Design the cover for a servo motor's optical encoder. It keeps out dust and water jets and carries the signal receptacle. Measure depth from the gasket face and height from the shaft axis.

- Base: a guiding pad of 84 mm enters by 1.5 mm. Four M4 threads lie at (25.5, 42.5), to the right and up as seen on the closed end, and its quarter turns. The flat face round the pad runs on upward, 43.6 mm wide, to height 65.3.
- Inside: a circuit board 77 mm across ends at depth 25.1, and a loop of leads behind it reaches depth 35.6.
- Receptacle on top, centred at depth 19, its gasket seat at height 65.5: flange 38 mm square, four M3 screws on a 29.4 mm square, tail 27.5 mm across and 7 mm long.
- The receptacle's screw holes must not open into the encoder.
- Room: 130 mm square across the axis, except upward; 60 mm deep.
- The cover comes off for service. Yearly need: 6,000.

A thin closed shell with a side opening is a die casting. I use A380, with one slide for the receptacle's hole, and mill only the two sealing faces.

At the gasket face the drum is 91.2 mm outside and 84.4 inside, which makes a 3.4 mm wall. The end wall is 3 mm and the whole cover 41 mm deep, so the lead loop keeps 2.4 mm of air. The inside draws at 1.5 degrees and the outside at 1, so the wall thickens slightly toward the closed end.

A neck 41.5 mm wide carries the 38 mm receptacle flange. Its roof is only 4.5 mm, too thin for the threads. Corner ribs run down to height 58 and give the tap drills, which end at 58.75, a closed bottom.

The flange is 6 mm thick, with lugs round the four screws outside the bore. Five fins on each of three sides and low ribs on the diagonals complete the outside.

The part in build123d (millimetres):

```python
"""Encoder cover."""

import functools
from math import cos, radians, sin, sqrt, tan
from build123d import *

STOCK, PARTING_STOCK = 0.5, 0.8  # left on machined faces; the gate lies in the stock of the parting face
DRAFT = 1
CORE_DRAFT = 1.5
BLEND = 0.8
M3, M4, M6 = 3, 4, 6
CLEAR = {M3: 3.4, M4: 4.5}
PITCH = {M3: 0.5, M4: 0.7, M6: 1}
GASKET_GAP = 0.8
SQUARE = 130
FLANGE_T = 12
FRAME_AT = FLANGE_T
FRAME_L = 98
BRACKET_AT = FRAME_AT + FRAME_L
BRACKET_L = 42
FIN_EDGE_R = 0.8
BASE_AT = BRACKET_AT + BRACKET_L
BASE_T = 5.2
COVER_AT, COVER_L, COVER_FLANGE_T, COVER_WALL = BASE_AT + BASE_T + GASKET_GAP, 41, 6, 3
RIM_D, LUG_OUT, LUG_SIDES, COVER_SCREW = 96, 50, (-22, 31), (25.5, 42.5)
COVER_D, COVER_BORE, NECK_W, NECK_TOP, NECK_ROOF, NECK_BLEND = 91, 84.4, 41.5, 65.5, 4.5, 5
NECK_RIB = (12, 58)  # inner corner of the ribs that keep the receptacle's threads blind
COVER_FINS, COVER_FIN_PITCH, COVER_FIN_T, COVER_FIN_END_R = 5, 9, 3.3, 3.5
RIB_ANGLES, RIB_TIP_D, RIB_END_R, RIM_EDGE_R = (38, 47, 56), 95, 1, 0.6
SIGNAL_AT = 177
SHELL_HOLES = 29.4
SHELL_SEAT_D = 28.5
SHELL_TAP = 5


def polar(r, angle):
    return r * cos(radians(angle)), r * sin(radians(angle))


def turned(point, angle):
    c, s = polar(1, angle)
    return point[0] * c - point[1] * s, point[0] * s + point[1] * c


def pinwheel(point):
    return [turned(point, angle) for angle in range(0, 360, 90)]


def corners(length, width):
    return [(x * length / 2, y * width / 2) for x, y in ((1, 1), (-1, 1), (-1, -1), (1, -1))]


def both_sides(half):
    return half + [(u, -v, *radius) for u, v, *radius in reversed(half)]


def lean(depth, draft=DRAFT):
    return depth * tan(radians(draft))


def level(z):
    return Plane.XY.offset(z)


def upright(y, z=0):
    """A plane that looks up, at height y over the axis."""
    return Plane((0, y, z), x_dir=(1, 0, 0), z_dir=(0, 1, 0))


def figure(points, plane=Plane.XY):
    """A polygon through (u, v) or (u, v, corner radius)."""
    bends = []
    for before, corner, after in zip([points[-1], *points], points, [*points[1:], points[0]]):
        at = Vector(corner[:2])
        back, on = (Vector(before[:2]) - at).normalized(), (Vector(after[:2]) - at).normalized()
        half, radius = radians(back.get_angle(on)) / 2, sum(corner[2:])
        bends.append([at + back * (radius / tan(half)), at + (back + on).normalized() * (radius / sin(half) - radius), at + on * (radius / tan(half))] if radius else [at])
    edges = [Edge.make_three_point_arc(*bend) for bend in bends if len(bend) == 3]
    edges += [Edge.make_line(one[-1], other[0]) for one, other in zip(bends, [*bends[1:], bends[0]]) if (one[-1] - other[0]).length > 1e-6]
    face = Face(Wire.combine(edges)[0])
    return plane * (face if face.normal_at().Z > 0 else -face)


def section(points):
    """Half a round piece's section, through (diameter, z) or (diameter, z, corner radius)."""
    return figure([(p[0] / 2, *p[1:]) for p in points], Plane.XZ)


def rounded(length, width, radius, plane=Plane.XY, centre=(0, 0)):
    return figure([(centre[0] + u, centre[1] + v, radius) for u, v in corners(length, width)], plane)


def bores(places, diameter, plane=Plane.XY):
    with BuildSketch(plane) as sketch:
        with Locations(*places):
            Circle(diameter / 2)
    return sketch.sketch


def blade(root, tip, offset, thickness, plane, angle=0):
    """A fin's section, round at both ends."""
    with BuildSketch(plane) as sketch:
        with Locations(turned(((root + tip) / 2, offset), angle)):
            SlotOverall(tip - root, thickness, rotation=angle)
    return sketch.sketch.face()


def fin(drum, tip, offset, thickness, start, end, end_r):
    """A fin along x, with rounded edges that run on round its far end, and a blend into the drum that fades out before it."""
    def rise(v):
        return sqrt((drum / 2 - 0.1) ** 2 - v ** 2)

    def foot(way):
        flank, toe = offset + way * thickness / 2, offset + way * (thickness / 2 + 2 * BLEND)
        return [(root, toe), (rise(toe), toe), (rise(flank), flank, BLEND), (tip, flank)][::-way]

    root = min(rise(abs(offset) + thickness) - 4, tip - end_r - 3)
    with BuildPart() as blend:
        extrude(figure(foot(-1) + foot(1), level(start)), amount=end - start, taper=DRAFT)
        revolve(section([(0, 0), (drum + 4, 0), (drum + 4, end - 9), (drum - 4, end - 2), (0, end - 2)]), mode=Mode.INTERSECT)
    with BuildPart() as piece:
        extrude(figure([(u, offset + v) for u, v in both_sides([(tip, thickness / 2), (root, thickness / 2)])], level(start)), amount=end - start, taper=DRAFT)
        fillet(piece.edges().group_by(Axis.Z)[-1].sort_by(Axis.X)[-1], end_r)
        fillet([e for e in piece.edges() if abs(e.center().Y - offset) > 0.5 and e.center().X > root + 1.5 and e.center().Z > start + 1], FIN_EDGE_R)
        add(blend.part)
    return piece.part


def softened(outline, height, draft, radius):
    """A drafted prism whose far edge is rounded."""
    with BuildPart() as prism:
        extrude(outline, amount=height, taper=draft)
        fillet(prism.faces().sort_by(Axis.Z)[-1].edges(), radius)
    return prism.part


def tap_drill_depth(size, depth):
    """To the drill's point, under a blind thread."""
    return depth + 2 * PITCH[size] + 0.3 * (size - PITCH[size])


def blind_tap(size, depth):
    """A blind tapped hole down from the origin, with its deeper tap drill."""
    core = size - PITCH[size]
    with BuildPart() as hole:
        revolve(section([(0, 0), (size, 0), (size, -depth), (core, -depth), (core, -depth - 2 * PITCH[size]), (0, -tap_drill_depth(size, depth))]))
    return hole.part


COVER_SCREWS = pinwheel(COVER_SCREW)
SHELL_SCREWS = corners(SHELL_HOLES, SHELL_HOLES)


def cover_outline(plane, less=0):
    """A circle with a pinwheel of lugs, and the neck."""
    near, far = LUG_SIDES
    with BuildSketch(plane) as sketch:
        Circle(RIM_D / 2 - less)
        for angle in range(0, 360, 90):
            with Locations(turned(((near + far) / 2, LUG_OUT / 2), angle)):
                Rectangle(far - near - 2 * less, LUG_OUT - 2 * less, rotation=angle)
        with Locations((0, NECK_TOP / 2)):
            Rectangle(-2 * near - 2 * less, NECK_TOP - 2 * less)
        fillet(sketch.vertices(), 1)
    return sketch.sketch


def keyhole(plane, diameter, width, top, corner):
    """The cover's drum, blended into its neck."""
    with BuildSketch(plane) as sketch:
        Circle(diameter / 2)
        with Locations((0, top / 2)):
            Rectangle(width, top)
        fillet([v for v in sketch.vertices() if 1 < v.Y < top - 1], NECK_BLEND)
        fillet([v for v in sketch.vertices() if v.Y > top - 1], corner)
    return sketch.sketch


def cover_mouth(plane):
    return keyhole(plane, COVER_BORE, NECK_W - 2 * COVER_WALL + 1, NECK_TOP - NECK_ROOF + 0.5, 2.5)


def neck_ribs(plane):
    side, under = NECK_RIB
    return [rounded(10, 10, 1, plane, (way * (side + 5), under + 5)) for way in (1, -1)]


@functools.cache
def cover_room():
    depth = COVER_L - COVER_WALL + PARTING_STOCK
    with BuildPart() as room:
        extrude(cover_mouth(level(-PARTING_STOCK)), amount=depth, taper=CORE_DRAFT)
        extrude(neck_ribs(level(-PARTING_STOCK)), amount=depth, taper=-CORE_DRAFT, mode=Mode.SUBTRACT)
        fillet([e for e in room.edges(Select.LAST) if e.length > depth and e.center().Y > NECK_RIB[1] - 1 and abs(e.center().X) > NECK_RIB[0] + 3], BLEND)
        fillet(room.faces().sort_by(Axis.Z)[-1].edges(), 0.6)
    return room.part


@functools.cache
def cover_port():
    """The receptacle's hole, formed by a slide."""
    with BuildPart() as port:
        extrude(bores([(0, 0)], SHELL_SEAT_D + 0.8, -upright(NECK_TOP + 2, SIGNAL_AT - COVER_AT)), amount=NECK_TOP - NECK_RIB[1] + 4, taper=3)
    return port.part


@functools.cache
def cover_casting():
    parting, root = -PARTING_STOCK, level(COVER_FLANGE_T - 1)
    top = NECK_TOP + 0.3 + lean(COVER_L - parting)
    fins = [fin(COVER_D, LUG_OUT - 0.5, (k - (COVER_FINS - 1) / 2) * COVER_FIN_PITCH, COVER_FIN_T, COVER_FLANGE_T - 1, COVER_L - STOCK, COVER_FIN_END_R) for k in range(COVER_FINS)]
    rib = softened(blade(COVER_D / 2 - 5, RIB_TIP_D / 2, 0, COVER_FIN_T + 0.3, root), COVER_L - COVER_FLANGE_T + 0.8, DRAFT, RIB_END_R)
    with BuildSketch(level(parting)) as rim:
        add(cover_outline(Plane.XY))
        with Locations((0, LUG_OUT + 20)):
            Rectangle(SQUARE, 40, mode=Mode.SUBTRACT)
    with BuildPart() as casting:
        add(softened(keyhole(level(parting), COVER_D + 0.2, NECK_W, top, 2), COVER_L - parting, DRAFT, 1))
        add(softened(rim.sketch, COVER_FLANGE_T - parting, 2, RIM_EDGE_R))
        add([Rot(0, 0, angle) * one for angle in (0, 180, 270) for one in fins])
        with Locations(*[Rot(0, 0, quarter - angle) for quarter in range(0, 360, 90) for angle in RIB_ANGLES]):
            add(rib)
        add(cover_room(), mode=Mode.SUBTRACT)
        add(cover_port(), mode=Mode.SUBTRACT)
        extrude(bores([(x, -y) for x, y in COVER_SCREWS], CLEAR[M4] - 0.3, -level(COVER_FLANGE_T)), amount=COVER_FLANGE_T - parting, taper=3, mode=Mode.SUBTRACT)
    return casting.part


with BuildPart() as cover:
    add(cover_casting())
    split(bisect_by=Plane.XY)
    split(bisect_by=upright(NECK_TOP), keep=Keep.BOTTOM)
    extrude(bores(COVER_SCREWS, CLEAR[M4]), amount=COVER_FLANGE_T, mode=Mode.SUBTRACT)
    with Locations(upright(NECK_TOP, SIGNAL_AT - COVER_AT)):
        with Locations(*SHELL_SCREWS):
            add(blind_tap(M3, SHELL_TAP), mode=Mode.SUBTRACT)

result = cover.part
```
